An LED on a server's backplane has to show at the front of a drive tray some 200 mm away, through a part that uses no current. With x from the drive's centreline, y rearward from the tray's front wall and z from the drive's base, the LED shines forward at x = 53.5, z = 8.8, and the pipe may start at y = 166.3. It ends in a 2.8 mm square window at x = 43.5, z = 12.5, flush with a concave front of 68 mm radius centred at x = 12, y = -88.7. The passage to that window runs straight forward from y = -13. Between rail and housing, 2.2 mm are free from x = 52.4, up to z = 17; the rail runs forward to y = 0. Screw heads block z = 2.6 to 10.1 as far as y = 143.4, and a second pipe's channel fills z = 11.4 to 13.6 as far as y = 144. Yearly need is 200,000, to UL 94 V-0.

Clear flame-retardant polycarbonate, injection moulded in a polished tool, carries the light by total reflection. A 2 mm square section leaves 0.2 mm of play in the 2.2 mm gap.

The pipe runs at z = 15.7, above both the screw heads and the second pipe, and dips to the LED's height only behind the last screw. Bends there have a 15 mm radius.

At the front it must move 10 mm inward within a short length, so the bends tighten to 5 mm. Light along the inner edge then meets the outer wall at arcsin(4/6) = 42 degrees, still beyond polycarbonate's critical 39 degrees. It drops to the window's height in the same stretch.

The front face is cut to the 68 mm curve, so it lies flush. Brightness remains to be tested, since the LED's light also spreads before it enters.

The part in CadQuery (millimetres):

```python
"""Upper light pipe. Its front end is flush with the scoop."""

import math

import cadquery as cq

SEAT = 51  # from the middle to the dimples that the drive is screwed to
BAY_X = 55.75  # the right wall of the bay that the tray slides into; here only a length that reaches past the pipe
T = 0.8
STAND_OFF = 0.6
RIGHT_X = SEAT + STAND_OFF + T
Z1 = 25.4
FRONT = -32.5
SCOOP_X, SCOOP_Y, SCOOP_R = 12, -20.7, 68
PIPE, PIPE_PLAY, PIPE_END, PIPE_BEND, PIPE_CURVE = 2, 0.2, 166.3, 5, 15
PIPE_X = RIGHT_X + (PIPE + PIPE_PLAY) / 2
LAMP_X = {1: 43.5, -1: 47.7}
LAMP_Z = 12.5
JOG_Y = {1: (-2.5, -10.5), -1: (-4.5, -11.5)}
PIPE_RUN = {1: [(-12, LAMP_Z, 6), (-7, 15.7, 6), (145, 15.7), (159.5, 8.8)], -1: [(144, LAMP_Z), (158.5, 4.4)]}


def bent(section, points):
    """Draws on through points, by lines and tangent arcs in turn."""
    for i, p in enumerate(points):
        if i % 2:
            section = section.tangentArcPoint((p.x, p.y), relative=False)
        else:
            section = section.lineTo(p.x, p.y)
    return section


def strip(plane, points, thickness, inner):
    """The section of a bent strip, from the corners of its middle line; a point's third number is a radius of its own."""
    middle = [cq.Vector(p[0], p[1]) for p in points]
    ways = [(b - a).normalized() for a, b in zip(middle, middle[1:])]
    sides = [cq.Vector(-w.y, w.x) * (thickness / 2) for w in ways]

    # where the middle line's straights start and end, each with the step to the strip's left side
    stops = [(middle[0], sides[0])]
    for i in range(1, len(points) - 1):
        radius = points[i][2] if len(points[i]) > 2 else inner + thickness / 2
        setback = radius * math.tan(ways[i - 1].getAngle(ways[i]) / 2)
        stops.append((middle[i] - ways[i - 1] * setback, sides[i - 1]))
        stops.append((middle[i] + ways[i] * setback, sides[i]))
    stops.append((middle[-1], sides[-1]))

    left = [p + s for p, s in stops]
    right = [p - s for p, s in reversed(stops)]
    section = bent(cq.Workplane(plane).moveTo(left[0].x, left[0].y), left[1:])
    return bent(section.lineTo(right[0].x, right[0].y), right[1:]).close()


def pipe_plan(side):
    """A light pipe's middle line from above: along the rail, then in to its window."""
    return [(PIPE_X, PIPE_END), (PIPE_X, JOG_Y[side][0]), (LAMP_X[side], JOG_Y[side][1]), (LAMP_X[side], FRONT)]


def pipe_course(side, width, end):
    """A band along a light pipe, seen from the side; its dip holds the pipe lengthwise in the housing."""
    points = [(FRONT, LAMP_Z), *PIPE_RUN[side], (end, PIPE_RUN[side][-1][1])]
    return strip("YZ", points, width, PIPE_CURVE - width / 2)


side = 1

plan = strip("XY", pipe_plan(side), PIPE, PIPE_BEND - PIPE / 2).extrude(Z1)
scoop = cq.Workplane("XY").center(SCOOP_X, SCOOP_Y - SCOOP_R).circle(SCOOP_R).extrude(Z1)
pipe = pipe_course(side, PIPE, PIPE_END).extrude(BAY_X).intersect(plan).cut(scoop)

result = pipe
```
